- This strip closes one slot of an alternator's stator and keeps the copper wires from coming out toward the rotor.
- The slot is 10 mm wide and runs the 280 mm length of a core of thin steel sheets. Toward the rotor it narrows to a mouth 3.5 mm wide, with a flat ledge on each side. The slots are skewed by one slot pitch, a 48th of a turn: from end to end, each shifts 20 mm sideways at the ledges.
- Radii from the shaft's axis: ledges at 153 mm, nearest wires at 155 mm, rotor surface at 148.5 mm.
- Beyond the core's ends, the winding's heads begin 15 mm out.
- It is slid in from one end after winding, then varnished in place.
- The field alternates at 60 Hz. Insulation is class H, 180 °C.
- 57,600 a year.

The strip lies in an alternating field and touches both copper and core. Steel would bridge the slot's mouth and let flux leak past the winding, and any metal could short the core's sheets together. Glass-reinforced plastic does neither. Its resin must be a class H grade, such as a high-temperature epoxy, for common polyester strip isn't rated for 180 °C. Pultruded strip has its fibres lengthwise and comes in the finished section, so the only work on 57,600 a year is a saw cut.

The section is 9.8 x 2. With 0.2 of play it slides through 280 of slot, and it still rests about 3 on each ledge, so it can't drop through the 3.5 mouth. In the skewed slot the strip lies 4.1° aslant, twists by 7.5° and bows by 0.3, which is easy for a strip 2 thick; the slant takes less than 0.1 of the play. The 2 mm fills the space between ledges and wires. The rotor passes 4.5 away.

At 296 long, and aslant, it stands out 7.6 at each end. The wires are then covered until they are past the sharp edges of the end sheets, and 7.4 remains before the winding's heads.

The model, in FreeCAD:

```python
"""Slot wedge."""

import FreeCAD as App
import Part
from FreeCAD import Vector

CORE_X = (-560, -280)
SLOT_W = 10
SLOT_R = (153, 187)
WEDGE_T = 2
CORE_L = CORE_X[1] - CORE_X[0]
WEDGE_L, WEDGE_W = CORE_L + 16, SLOT_W - 0.2

result = Part.makeBox(WEDGE_L, WEDGE_W, WEDGE_T, Vector(-WEDGE_L / 2, -WEDGE_W / 2, SLOT_R[0]))
Part.show(result)
```
